The floor pan closes the underside of an indoor toy robot and carries its works; 100,000 are needed a year. From the floor, the middle plane and a cross plane (x forward, mm), it fills an opening from x −48.3 to 64 and y ±53.5, underside 6.6 up, and rests on shell ledges 10.5 up at (56, ±56.6) and 10.1 up at (−43, ±56.6). It takes three AA cells from below at 15 pitch about x −8 with their leaf contacts, a door under them that hooks in at y −33 and is screwed at (−8, 36), a 40 mm turret at (40, 0), gearbox feet 33 up at x −22 and 21, y ±16.5, a circuit board 16.2 up held at (−19.5, −44.5) and (30, −44.5), whose switch lever, 4 by 3 mm, comes down through the floor and sweeps from x 39 to 47 at y −44.5, a 28 mm speaker at (39, 36.8), and 20 mm idlers on 2 mm knurled axles 10 up at (−36, ±42); a 70 N push on the head loads each idler with 17 N, and the side panels, whose backs lie at y ±60.6, can be pushed in against it with 70 N.

So many seats at fixed heights call for one injection moulding, in ABS, which takes screws and pressed axles well.

- The floor is 1.6 mm thick. Ribs along both sides, up to 14 mm above the ground, tie the two screw ears on each side together and stiffen it.
- The cell bay is a box moulded upward. Its roof carries the two rear gearbox posts, which stay short.
- The front posts rise almost 25 mm from the floor, so they are cored from below to avoid a thick section, and webs tie them to the bay.
- Each idler sits between two lugs, bored 1.97 mm to grip the knurled axle on both sides of the wheel.
- Four props a side reach out to the panels and take a push on them.
- The turret's opening has 1.3 mm of clearance all round. That leaves only 2.4 mm of floor ahead of it, and a 0.6 mm bead underneath thickens this strip.

The model, in build123d:

```python
"""Floor pan."""

import math
from build123d import *

DRAFT = 0.6
PLAY = 0.2
PILOT = 1.84
PILOT_L = 8
BOSS_D = 4.6
CORNER_R, ROOT_R = 0.8, 0.4  # inside corners between walls, and at the roots of ribs
KEEL = 5.5
KEEL_SLOPE = 0.026
PAN_EARS, EAR_Y, HEAD_SINK = (56, -43), 56.6, 2  # sunk screws from below into the floor pan
PANEL_Y = 62.2
PANEL_T = 1.6
PANEL_BACK = PANEL_Y - PANEL_T - PLAY
PANEL_PROPS, PROP_Z = (-26, -6, 13, 34), (9.8, 15)  # props behind the lower edge of each side panel
PAN_X, PAN_Y, PAN_Z, PAN_T = (-48, 63.7), 53.2, 6.6, 1.6
PAN_TOP = PAN_Z + PAN_T
GATE_TAB_W = 8
GATE_TAB_TOP = 10.8
CELL_L = 50.3
CELL_PITCH = 15
CELL_X = -8
CELL_Z = 9
CONTACT_T = 0.25
TAG = (3.4, 12.6)
LEAF_L = 7.6
LEAF_ANGLE = 18
LEAF_R = 1.2
LEAF_RISE = CONTACT_T + LEAF_R * (1 - math.cos(math.radians(LEAF_ANGLE))) + LEAF_L * math.sin(math.radians(LEAF_ANGLE))
BAY_Y, BAY_ROOF, BAY_WALL = CELL_L / 2 + LEAF_RISE - 0.15, 16.6, 1.4  # the leaves press on the cells
DOOR_LAP = 2.5
DOOR_Y = 33
DOOR_SCREW_Y = 36
DOOR_HOOK = 3
HOOK_W = 10
HOOK_TOP = 3.1
CUP_D = 7.4
CUP_TOP = HEAD_SINK + 1.5
RIM_Y, CROSS_RIB_X, RIB_T, RIB_TOP = 51.6, 13, 1.2, 14
IDLER_X, IDLER_Y, SPEAKER_AT, SPEAKER_D = -36, 42, (39, 36.8), 28
BOARD_Z = 16.2
BOARD_HOLES = [(-19.5, -44.5), (30, -44.5)]
SWITCH_AT = (43, -44.5)
SHORT_SHAFT = 21.5
PRESS_D_ABS = 1.97
IDLER_LUGS = [(IDLER_Y - SHORT_SHAFT / 2, IDLER_Y - 5.5), (IDLER_Y + 5.5, IDLER_Y + SHORT_SHAFT / 2)]
TURRET_X = 40
TURRET_R = 20
WHEEL_R = 10
TURRET_GAP, TURRET_BEAD = 1.3, (1.2, 0.6)  # round the turret, and the bead round its opening
BOX_FEET = [(-22, 16.5), (21, 16.5)]
FOOT_Z = 33
PLANES = {"X": Plane.YZ, "Y": Plane((0, 0, 0), (1, 0, 0), (0, -1, 0)), "Z": Plane.XY}
CUT = Mode.SUBTRACT


def station(axis, at):
    """The sketch plane across an axis; it shows (y, z), (x, z) or (x, y)."""
    return PLANES[axis].offset(-at if axis == "Y" else at)


def outline(corners, grow=0.0):
    """A closed outline through corners (u, v) or (u, v, radius), grown outward."""
    if sum(a[0] * b[1] - b[0] * a[1] for a, b in zip(corners, corners[1:] + corners[:1])) < 0:
        corners = corners[::-1]
    spots, bends = [Vector(c[0], c[1]) for c in corners], []
    for k, corner in enumerate(corners):
        come, go = (spots[k] - spots[k - 1]).normalized(), (spots[(k + 1) % len(spots)] - spots[k]).normalized()
        spot = spots[k] + Vector(come.Y + go.Y, -come.X - go.X) * (grow / (1 + come.dot(go)))
        turn = math.atan2(come.cross(go).Z, come.dot(go))
        if len(corner) < 3:
            bends.append([spot])
            continue
        radius = max(corner[2] + math.copysign(1, turn) * grow, 0.15)
        back = radius * math.tan(abs(turn) / 2)
        bends.append([spot - come * back, spot + (go - come).normalized() * radius * (1 / math.cos(turn / 2) - 1), spot + go * back])
    edges = []
    for bend, after in zip(bends, bends[1:] + bends[:1]):
        edges += [Edge.make_three_point_arc(*bend)] if len(bend) == 3 else []
        edges.append(Edge.make_line(bend[-1], after[0]))
    return Wire(edges)


def both(half):
    """An outline that is symmetric about its v axis."""
    return [*half, *((-c[0], *c[1:]) for c in half[::-1] if c[0])]


def oblong(u0, u1, v0, v1, *radius):
    return [(u0, v0, *radius), (u1, v0, *radius), (u1, v1, *radius), (u0, v1, *radius)]


def slope(length, draft=DRAFT):
    return abs(length) * math.tan(math.radians(draft))


def prism(axis, corners, start, end, draft=0.0, grow=0.0):
    """An outline extruded along an axis; with draft it narrows on its way."""
    first, last = station(axis, start) * outline(corners, grow), station(axis, end)
    if not draft:
        return Solid.extrude(Face(first), last.origin - station(axis, start).origin)
    return Solid.make_loft([first, last * outline(corners, grow - slope(end - start, draft))], ruled=True)


def pin(axis, at, d, start, end, draft=0.0):
    """A round pin, boss or hole of diameter d at its start."""
    a, b = (station(axis, s).from_local_coords(at) for s in (start, end))
    plane = Plane(a, x_dir=(0, 0, -1) if axis == "X" else (-1, 0, 0), z_dir=b - a)
    return Solid.make_cone(d / 2, d / 2 - slope(end - start, draft), abs(end - start), plane) if draft else Solid.make_cylinder(d / 2,
        abs(end - start), plane)


def turned(axis, profile):
    """A profile of (radius, place along the axis) revolved about Y or Z."""
    section = Face(outline([(-c[0], *c[1:]) for c in profile]))
    return Solid.revolve(section, 360, Axis.Y) if axis == "Y" else Solid.revolve(PLANES["Y"] * section, 360, Axis.Z)


def box(x0, x1, y0, y1, z0, z1):
    return Solid.make_box(abs(x1 - x0), abs(y1 - y0), abs(z1 - z0), Plane((min(x0, x1), min(y0, y1), min(z0, z1))))


def whole(first, *more):
    return first.fuse(*more)


def creases(shape, inward=True):
    """The edges at which two faces meet in a sharp inside corner, or else in a sharp outside one."""
    sides = {}
    for face in shape.faces():
        for edge in face.edges():
            sides.setdefault(edge, []).append((face.normal_at(edge @ 0.5), edge % 0.5))
    turns = {edge: a[0].cross(b[0]).dot(a[1]) for edge, (a, *others) in sides.items() for b in others}
    return ShapeList(edge for edge, turn in turns.items() if (-turn if inward else turn) > 0.5)


def rounded(solid, radius, where=lambda edge: True):
    """A solid with its sharp outside edges rounded. Cut from a piece, it leaves round inside corners."""
    return solid.fillet(radius, creases(solid, inward=False).filter_by(where)) if radius else solid


def pilot(axis, at, mouth, way, depth=PILOT_L):
    """The hole in which a screw forms its thread."""
    return pin(axis, at, PILOT, mouth, mouth + way * depth, DRAFT)


def pan_outline():
    (x0, x1), y = PAN_X, PAN_Y
    return [(x0, slope(x0) - y, 2), (0, -y), (x1, slope(x1) - y, 2), (x1, y - slope(x1), 2), (0, y), (x0, y - slope(x0), 2)]


def floor_z(x):
    return KEEL + KEEL_SLOPE * abs(x)


def shelf_z(x):
    return floor_z(x) + HEAD_SINK + 1.5


def cell_places(count):
    return [(k - (count - 1) / 2) * CELL_PITCH for k in range(count)]


def door_outline(count):
    x = count * CELL_PITCH / 2 + DOOR_LAP
    return both([(x, -DOOR_Y, 1.5), (x, DOOR_Y, 1.5), (4.5, DOOR_Y), (4.5, DOOR_SCREW_Y + 4.2, 3)])


def bay_body(count, grow=0.0):
    """The outside of a bay for cells along y, with the ledge and the screw boss for its door."""
    x = count * CELL_PITCH / 2 + BAY_WALL
    return whole(prism("Z", oblong(-x, x, -BAY_Y - BAY_WALL - 0.2, BAY_Y + BAY_WALL + 0.2), 1, BAY_ROOF + BAY_WALL + grow, DRAFT, grow),
                 prism("Z", door_outline(count), 0.3, 3 + grow, grow=1.5 + grow),
                     pin("Z", (0, DOOR_SCREW_Y), CUP_D + 3.2 + 2 * grow, 1, CUP_TOP + 1.4 + grow, DRAFT),
                 pin("Z", (0, DOOR_SCREW_Y), BOSS_D + 0.2 + 2 * grow, 1, CUP_TOP + PILOT_L + 1.2 + grow, DRAFT))


def bay(count):
    """The same, rounded along its roof and where its walls meet the ledge."""
    body = rounded(bay_body(count), BAY_WALL, lambda edge: edge.center().Z > BAY_ROOF)
    return body.fillet(BAY_WALL / 2, creases(body).filter_by(lambda edge: abs(edge.center().Z - 3) < 0.1 and abs(edge.center().Y) < DOOR_Y - 3))


def hook_places(count):
    return [s * (count - 1) * CELL_PITCH * 0.45 for s in (1, -1)]


def hook_pockets(count, grow=0.0):
    w = HOOK_W / 2 + 0.3 + grow
    return [box(c - w, c + w, -DOOR_Y - DOOR_HOOK - 0.5 - grow, -DOOR_Y + 3.6 + grow, PAN_T, HOOK_TOP + 1.4) for c in hook_places(count)]


def bay_room(count, tags, ends):
    """What is cut from a bay. tags: where single contacts pass its roof; ends: where two contacts share an end wall."""
    x, lip = count * CELL_PITCH / 2, BAY_Y - 0.85
    dividers = [prism("Z", oblong(c - 0.7, c + 0.7, -18, 18), BAY_ROOF + 1, CELL_Z + 2.6, DRAFT) for c in cell_places(count - 1)]
    corner = [(x - 2.8, lip - 1.4), (x + 1, lip - 1.4), (x + 1, BAY_Y + 1), (x - 0.68, BAY_Y + 1), (x - 0.68, lip), (x - 2.8, lip)]
    ribs = [prism("Z", [(s * u, t * v) for u, v in corner], BAY_ROOF + 1, 2.5, DRAFT) for s in (1, -1) for t in (1, -1)]
    ribs += [prism("Z", [(c + u, t * v) for u, v in both([(2.4, lip - 1.4), (2.4, lip), (0.68, lip), (0.68, BAY_Y + 1)])], BAY_ROOF + 1, 2.5, DRAFT)
        for c, t in ends]
    room = prism("Z", oblong(-x, x, -BAY_Y - 0.2, BAY_Y + 0.2), 0, BAY_ROOF, DRAFT).cut(*dividers)
    room = rounded(room, BAY_WALL / 2, lambda edge: edge.center().Z > BAY_ROOF - 0.1)
    return [room.cut(*ribs), prism("Z", door_outline(count), -4, PAN_T, grow=PLAY),
            pin("Z", (0, DOOR_SCREW_Y), CUP_D + 0.6, 1, CUP_TOP, DRAFT), pilot("Z", (0, DOOR_SCREW_Y), CUP_TOP, 1),
            *hook_pockets(count),
            *(box(c - TAG[0] / 2 - 0.1, c + TAG[0] / 2 + 0.1, t * lip, t * (BAY_Y + 0.02), BAY_ROOF - 1, BAY_ROOF + 3) for c, t in tags)]


BAY_AT = Location((CELL_X, 0, PAN_Z))


def pan_ear(x, y):
    """It lies on a shelf in a base shell, and takes a screw from below."""
    s, seat = math.copysign(1, y), lambda at: shelf_z(at) + 0.02
    under = prism("Y", [(x - 3, 0), (x + 3, 0), (x + 3, seat(x + 3)), (x - 3, seat(x - 3))], -70, 70) - prism("Z", pan_outline(), -1, 14)
    tab = prism("Z", oblong(x - 2.5, x + 2.5, s * 50.4, s * (EAR_Y + 2.5)), PAN_Z, 12.4, 1) - under
    tie = prism("Z", oblong(x - RIB_T / 2, x + RIB_T / 2, s * RIM_Y, y - s * 1.5), 12, RIB_TOP - 0.2, DRAFT)
    return whole(tab, tie, pin("Z", (x, y), BOSS_D, 12, seat(x) + 8.4, DRAFT)) - pilot("Z", (x, y), seat(x) - 0.1, 1, 7.4)


def pan_ribs(s):
    """On each side a rim from ear to ear, a rib from it to the cell bay, and a web from the bay to the tall post."""
    t, (post_x, post_y), foot = RIB_T / 2 + 0.1, BOX_FEET[1], PAN_TOP - 0.5
    return [prism("Z", oblong(PAN_EARS[1] - 1, PAN_EARS[0] + 1, s * (RIM_Y - t), s * (RIM_Y + t)), foot, RIB_TOP, DRAFT),
            prism("Z", oblong(CROSS_RIB_X - t, CROSS_RIB_X + t, s * (BAY_Y + 0.8), s * RIM_Y), foot, RIB_TOP - 0.2, DRAFT),
            prism("Z", oblong(CELL_X + 1.5 * CELL_PITCH + 0.6, post_x - 1.8, s * (post_y - t), s * (post_y + t)), foot,
                PAN_Z + BAY_ROOF, DRAFT)]


def under_props():
    """The room under the panel props, where they overhang the pan."""
    return [box(x - 1.5, x + 1.5, s * RIM_Y, s * (PANEL_BACK + 1), 0, PROP_Z[0]) - prism("Z", pan_outline(), -1, 14) for x in PANEL_PROPS for s in (1, -1)]


def post_cores():
    """The two tall posts under the gearbox are hollow from below."""
    (x, y) = BOX_FEET[1]
    return [pin("Z", (x, s * y), 2.5, PAN_Z, FOOT_Z - PILOT_L - 1.2, DRAFT) for s in (1, -1)]


def idler_bores():
    return [pin("Y", (IDLER_X, WHEEL_R), PRESS_D_ABS, s * (IDLER_LUGS[0][0] - 0.3), s * 80) for s in (1, -1)]


(sx, sy), rim, gap, (wide, high) = SPEAKER_AT, SPEAKER_D / 2, TURRET_R + TURRET_GAP, TURRET_BEAD
posts = [(at, PAN_TOP - 0.5, BOARD_Z) for at in BOARD_HOLES] + [((x, s * y), PAN_TOP - 0.5 if x > 0 else PAN_Z + BAY_ROOF + 0.5, FOOT_Z)
    for x, y in BOX_FEET for s in (1, -1)]
with BuildPart() as pan:
    add(prism("Z", pan_outline(), PAN_Z, PAN_TOP))
    add([*pan_ribs(1), *pan_ribs(-1)])
    fillet(creases(pan.part).filter_by(lambda edge: abs(edge.center().Y) < RIM_Y - 0.1 and edge.center().Z < PAN_TOP + 0.1), ROOT_R)
    add(BAY_AT * bay(3))
    add(prism("X", both([(GATE_TAB_W / 2, PAN_TOP), (GATE_TAB_W / 2 - 0.3, GATE_TAB_TOP)]), PAN_X[0], PAN_X[0] + PAN_T))
    add([pan_ear(x, y) for x in PAN_EARS for y in (EAR_Y, -EAR_Y)])
    add([prism("Z", oblong(x - 0.7, x + 0.7, s * (RIM_Y - 0.3), s * PANEL_BACK), PAN_TOP - 0.5, PROP_Z[1], DRAFT) for x in PANEL_PROPS for s in (1, -1)])
    add(under_props(), mode=CUT)
    add([prism("Z", oblong(IDLER_X - 2.4, IDLER_X + 2.4, s * a, s * b), PAN_TOP - 0.5, WHEEL_R + 2.4, 1) for a, b in IDLER_LUGS for s in (1, -1)])
    add(Location((sx, sy, PAN_TOP)) * turned("Z",
        [(rim - 2, -0.5), (rim + 1.3, -0.5), (rim + 1.25, 3), (rim + 0.1, 3), (rim + 0.05, 1), (rim - 2, 1)]))
    add([pin("Z", at, BOSS_D, top, foot, -DRAFT) for at, foot, top in posts])
    fillet(creases(pan.part).filter_by(lambda edge: edge.is_closed and any(math.dist(tuple(edge.arc_center)[:2], at) < 0.1 for at, _, _ in posts)), CORNER_R)
    add([*(pilot("Z", at, top, -1) for at, _, top in posts), *post_cores()], mode=CUT)
    add([BAY_AT * cut for cut in bay_room(3, [(CELL_PITCH, 1), (-CELL_PITCH, -1)], [(CELL_PITCH / 2, 1), (-CELL_PITCH / 2, -1)])], mode=CUT)
    with BuildSketch(Plane.XY.offset(PAN_Z)):
        with Locations((TURRET_X, 0)):
            Circle(gap)
        with Locations((IDLER_X, IDLER_Y), (IDLER_X, -IDLER_Y)):
            Rectangle(2 * WHEEL_R + 1, 7)
            Rectangle(4.6, 10.8)
        with Locations(SWITCH_AT):
            Rectangle(9, 4)
        for k in range(-2, 3):  # sound slots
            with Locations((sx + 4.2 * k, sy)):
                SlotOverall(2 * math.sqrt(11 ** 2 - (4.2 * k) ** 2), 2.2, rotation=90)
    extrude(amount=PAN_T, mode=CUT)
    add(Pos(TURRET_X, 0, PAN_Z) * turned("Z", [(gap, 0), (gap + 0.2, -high), (gap + wide - 0.2, -high), (gap + wide, 0)]))
    add(idler_bores(), mode=CUT)

result = pan.part
```
